One of two folding blades on a spraying drone's rotor that turns anticlockwise, seen from above.

- Its pivot is 29 mm from the shaft; the tip runs at 270 mm from the shaft.
- It turns on a 10 mm metal boss, in a space 12 mm high. Two washers of 0.5 mm and a rubber ring that needs 2 mm share that space.
- A block 18 mm wide stands on the shaft side, its face 16.5 mm from the pivot. The blade must fold at least 90° either way.
- Lift per blade: 17 N in hover, at about 4,100 rpm, 27.5 N at 5,300 rpm.
- The root bears the blade's own centrifugal pull at 5,300 rpm.
- Rain, crop chemicals, and sun that heats it to 60 °C.
- Blades must match each other closely in weight and shape; 960 a year.

Matching blades by the hundred means a mould, and I use nylon with 30% glass. Gated at the root, it lays its fibres along the blade.

The blade comes to about 30 g with its centre 110 mm from the shaft, so at 555 rad/s it pulls with 1,000 N. The root gets an eye of 16 mm radius, which passes the block by 0.5 mm. A solid root 9 mm thick would sink and leave voids, so the lug is only 4.4 mm thick. A barrel, 18 mm across and 9 mm tall, spreads the pull along the boss. Across the 10.3 mm bore that leaves 130 mm², or 7.7 MPa. Samples still have to be pulled wet and hot.

From the lug the blade grows to a chord of 44 mm at 100 mm radius, which is 41 mm seen from above, then narrows to 6 mm at the tip. Its angle falls from 23° to 8°, because the outer part moves faster. Lug and barrel are drafted so that they leave the mould.

CAD program (build123d, mm):

```python
"""Propeller blade CCW. The origin is on the pivot's axis, at the barrel's mid-height; x runs out to the tip, z up. The radii in BLADE count from the shaft."""

import functools
import math
from build123d import *

ROTOR_D = 540
BLADE_X = 29
BOSS_D = 10
ROOT_T = 4.4
ROOT_R = 16
ROOT_L = 13
ROOT_CORNER = 3
ROOT_HOLE = BOSS_D + 0.3
BARREL_D, BARREL_H, BARREL_DRAFT, BARREL_FILLET = 18, 9, 3, 1.2  # stands out of both faces of the lug, and spreads the pull along the boss
BLADE = [(41, 30, 0, 4.2, 0), (50, 29, -1, 4.2, 12), (62, 34, -3, 4.2, 22), (78, 40, -4, 4.2, 23), (100, 41, -4, 4, 20),
         (130, 38, -3, 3.6, 16), (165, 33, -2, 3.1, 13), (200, 27, -1, 2.6, 11), (230, 21, -1, 2.1, 9), (252, 16, -1, 1.7, 8), (264, 11, -1, 1.5, 8), (ROTOR_D / 2, 6, -1, 1.3, 8)]


def near(shapes, points):
    """Those vertices or edges that lie nearest to the points."""
    return [min(shapes, key=lambda s: (s.center() - Vector(p)).length) for p in points]


def level(part, z):
    return [e for e in part.edges() if abs(e.bounding_box().min.Z - z) < 0.01 and abs(e.bounding_box().max.Z - z) < 0.01]


def blade_section(r, chord, middle, thick, angle):
    """A cambered section, leading edge to +y, with a blunt trailing edge; at the root it becomes a plain oval."""
    foil, slope, points = min(angle / 20, 1) if r < 70 else 1, math.tan(math.radians(angle)), []
    for k in range(-9, 10):
        u = (1 - math.cos(k * math.pi / 9.6)) / (1 - math.cos(9 * math.pi / 9.6))
        half = (1 - foil) * math.sqrt(u * (1.02 - u)) * 0.97 * thick + foil * (1.3 * math.sqrt(u) * (1 - u) * (thick - 0.45) + 0.4 * math.sqrt(u))
        y = middle + chord * (0.5 - u)
        points.append((r - BLADE_X, y, y * slope + foil * 0.12 * chord * u * (1 - u) + math.copysign(half, k)))
    return Face(Wire([Edge.make_spline([Vector(p) for p in points], parameters=list(range(19))), Edge.make_line(points[-1], points[0])]))


@functools.cache
def make_blade_ccw():
    sections = [blade_section(*row) for row in BLADE]
    with BuildPart() as blade:
        with BuildSketch() as lug:
            Circle(ROOT_R)
            split(bisect_by=Plane.YZ, keep=Keep.BOTTOM)
            Rectangle(ROOT_L, 2 * ROOT_R, align=(Align.MIN, Align.CENTER))
            fillet(near(lug.vertices(), [(ROOT_L, s * ROOT_R) for s in (-1, 1)]), ROOT_CORNER)
        extrude(amount=ROOT_T / 2, both=True, taper=1)
        with BuildSketch():
            Circle(BARREL_D / 2)
        extrude(amount=BARREL_H / 2, both=True, taper=BARREL_DRAFT)
        fillet([min(level(blade.part, s * ROOT_T / 2), key=lambda e: abs(e.length - math.pi * BARREL_D)) for s in (-1, 1)], BARREL_FILLET)
        loft(sections)
        Hole(ROOT_HOLE / 2)
    return blade.part


result = make_blade_ccw()
```
